We need a seal between the rotor bowl of a benchtop centrifuge and its hinged lid. It keeps spills in the bowl and steers the cooling air to the rear.

Datum is the top edge of the bowl's rim, a plastic wall of 100.5 mm inside and 102.9 mm outside radius. The deck lies 3 mm below that edge, and its hole leaves a gap of about 0.4 mm round the bowl. The closed lid's flat steel underside is 6 mm above the edge. Two screw heads, one at the left and one at the right, hang 3.1 mm below it and reach in to 105 mm radius. A ring of 93 mm outside radius hangs from the lid into the bowl, and air rises round it. Stay between 96 and 107 mm radius. Over 60° at the rear, the air needs a way out at least 4 mm high.

The seal may add at most 20 N to the closing force, measured at the lid's front edge. It must stay on the rim without glue and stand wiping with 70 % ethanol. Yearly need: 3,000.

A low closing force calls for a lip that bends, not a bead that is crushed. The lip leans inward at about 45° and tapers from 1.6 to 1.3 mm. Unbent, its tip stands 7.2 mm above the rim, so the lid bends it down by 1.2 mm. I estimate 7 to 20 N at the lid's front edge, to be tested. Chamber pressure acts under the lip and pushes it against the lid.

The body is a channel that slips over the rim. Its groove is 1.85 mm wide for a 2.4 mm wall, so it grips by 0.55 mm of squeeze. The outer limb rests on the deck and covers the gap round the bowl.

At the rear the lip is left out over 60°, while the body runs on. That leaves an opening 4.5 mm high under the lid.

It is compression moulded in EPDM of 50 Shore A, which is soft enough for the lip and withstands ethanol.

CAD program (build123d, mm):

```python
"""Rim seal. 50 Shore A, drawn unbent: the lid bends its lip down by LIP_PRESS.
z counts from the bench under the machine, so the top edge of the bowl's rim lies at RIM_Z; the rear is toward +Y."""

from math import radians, tan
from build123d import *

CUT = Mode.SUBTRACT
SIDES = (-1, 1)
FAR = 400  # beyond every piece
DECK_Z = 208
BOWL_R = 100.5
BOWL_T = 2.5
RIM_Z = 211
AIR_GAP = 60
LIP_PRESS = 1.2
LID_Z = 217


def turned(points, rounds=()):
    """A half section (r, z) revolved about z."""
    with BuildPart() as body:
        with BuildSketch(Plane.XZ) as half:
            Polygon(*points, align=None)
            for corner, radius in rounds:
                fillet(half.vertices().sort_by_distance((*points[corner], 0))[0], radius)
        revolve(axis=Axis.Z)
    return body.part


def level(z):
    return Plane.XY.offset(z)


def rear_sector(angle, z, high):
    with BuildPart() as sector:
        with BuildSketch(level(z)):
            Polygon((0, 0), *[(s * FAR * tan(radians(angle / 2)), FAR) for s in SIDES], align=None)
        extrude(amount=high, dir=(0, 0, 1))
    return sector.part


r, top = BOWL_R, RIM_Z + 1.5
with BuildPart() as seal:
    add(turned([(r - 1.5, DECK_Z), (r + 0.2, DECK_Z), (r + 0.2, RIM_Z), (r + BOWL_T - 0.45, RIM_Z), (r + BOWL_T - 0.45, DECK_Z), (r + 5.5, DECK_Z), (r + 5.5, top),
                (r - 0.3, LID_Z + LIP_PRESS), (r - 1.2, LID_Z + LIP_PRESS - 0.9), (r + 3.2, top), (r - 1.5, top)]))
    add(rear_sector(AIR_GAP, top, 10), mode=CUT)  # no lip at the rear: the cooling air leaves here

result = seal.part
```
